One end of a robot's panel-gripping jaw is this lever, which swings from 4° shut to 55° open on a pivot with 25 mm bushes, between ribs 31 mm apart; each bush flange takes 2 mm. With x back from the pivot and y toward the panel's middle, a gripping shoe hangs on a 16 mm pin at (-106, -131) and its back lies at y = -111, a cylinder pushes along y on a 16 mm pin at (80, -35), a 60 mm tube at (24, -59) takes half the effort to the jaw's other end, and the clamp's plate fills x = -46 to -40 out to y = -85. The shoe and cylinder forks are 27 mm wide inside, the shoe presses with up to 10.3 kN and the cylinder with 28 kN, wet mortar gets everywhere, and 80 are needed a year.

The lever has to reach round the plate's edge, so it becomes a hook: an arm behind the plate and a finger outside it. I laser cut it from 25 mm S355, which leaves 1 mm of play on each side in all three forks. It is welded to the tube, bored for its bushes in a jig and zinc plated against mortar. The two 16 mm pin holes are drilled and reamed before plating, since a laser leaves holes in plate this thick too tapered for a pin.

The finger is 36 mm deep. At its root, 74 mm from the shoe's pin, 10.3 kN bends it with 762 N m: 141 MPa, 2.4 times under the 345 MPa yield of plate this thick. Its inner face stops 4 mm short of the shoe's back, so the shoe can rock. A 10 mm hole sits on the finger's middle line, where bending hardly loads it.

Round the pivot, the corner stays within 37 mm of the axis, so it passes the plate, 40 mm away, as the jaw opens.

A heel carries the cylinder's pin. The 28 mm hole opposite the tube's bore lets the plating bath drain.

The model, in build123d:

```python
"""Driven claw."""

import math
from build123d import *

Z = Vector(0, 0, 1)
CUT = Mode.SUBTRACT
PANEL = (4760, 600, 100)
CLAMP = (1040, 580, 6)
FACE_PAD = (70, 430, 10)
PANEL_Z = -CLAMP[2] - FACE_PAD[2] - PANEL[2] / 2
JAW_V = 205
JAW_H = 40
CLAW_T = 25
CLAW_R = 32
FINGER_ROOT = 36
JAW_BUSH = (25, 12, 2)
JAW_TUBE, JAW_TUBE_AT, DRAIN_D, FINGER_HOLE = (60, 4), (24, -59), 28, ((-55, -132), 10)
CRANK = (80, -35)
JAW_PIN_D = 16
SHOE, SHOE_AT, PAD_SHEET = (96, 100, 8), PANEL_Z - JAW_H, 8
SHOE_PIVOT = 20
SHOE_GAP = 4
SQUEEZE = 0.4  # of each jaw's pad
SHOE_BACK = JAW_V - PANEL[1] / 2 - PAD_SHEET - SHOE[2] + SQUEEZE
FINGER, SHOE_PIN = SHOE_BACK - SHOE_GAP, (SHOE_AT, SHOE_BACK - SHOE_PIVOT)


def level(spots, z):
    return [(x, y, z) for x, y in spots]


def outline(*corners, mode=Mode.ADD):
    """A closed outline in the open sketch; a third number rounds that corner."""
    points, edges, ends = [Vector(c[0], c[1]) for c in corners], [], []
    for k, corner in enumerate(corners):
        here, radius = points[k], corner[2] if len(corner) > 2 else 0
        back, on = (points[k - 1] - here).normalized(), (points[(k + 1) % len(points)] - here).normalized()
        half = math.radians(back.get_angle(on)) / 2
        reach = radius / math.tan(half)
        ends.append((here + back * reach, here + on * reach))
        if radius:
            edges.append(Edge.make_three_point_arc(ends[-1][0], here + (back + on).normalized() * (radius / math.sin(half) - radius), ends[-1][1]))
    edges += [Edge.make_line(a[1], b[0]) for a, b in zip(ends, ends[1:] + ends[:1]) if (a[1] - b[0]).length > 1e-6]
    add(Face(Wire.combine(edges)[0]), mode=mode)


def rods(d, spots, way, length, mode=Mode.ADD):
    with Locations(*[Plane(spot, z_dir=way) for spot in spots]):
        Cylinder(d / 2, length, align=(Align.CENTER, Align.CENTER, Align.MIN), mode=mode)


def holes(d, spots, way, depth):
    rods(d, spots, way, depth, CUT)


def through(d, spots, t):
    holes(d, level(spots, 0), Z, t)


crank = True

tip, low, (cx, cy), back = SHOE_AT - SHOE[0] / 2 - 2, FINGER - FINGER_ROOT, CRANK, JAW_TUBE_AT[0] + JAW_TUBE[0] / 2 + 8
heel = [(cx + 20, cy - 22, 20), (cx + 20, cy + 16, 20), (CLAW_R, cy + 34, 10)] if crank else [(back, -80, 30), (back, -24, 30)]
with BuildPart() as p:
    with BuildSketch():
        outline((tip, FINGER, 2), (tip, FINGER - 12, 6), (SHOE_AT - 14, low, 20), (10, low, 30), *heel, (CLAW_R, CLAW_R, 20), (-CLAW_R, CLAW_R, 20), (-CLAW_R, FINGER, 14))
    extrude(amount=CLAW_T)
    through(JAW_BUSH[0], [(0, 0)], CLAW_T)
    through(FINGER_HOLE[1], FINGER_HOLE[:1], CLAW_T)
    through(DRAIN_D, [JAW_TUBE_AT], CLAW_T)
    through(JAW_PIN_D, [SHOE_PIN], CLAW_T)
    if crank:
        through(JAW_PIN_D, [CRANK], CLAW_T)

result = p.part
```
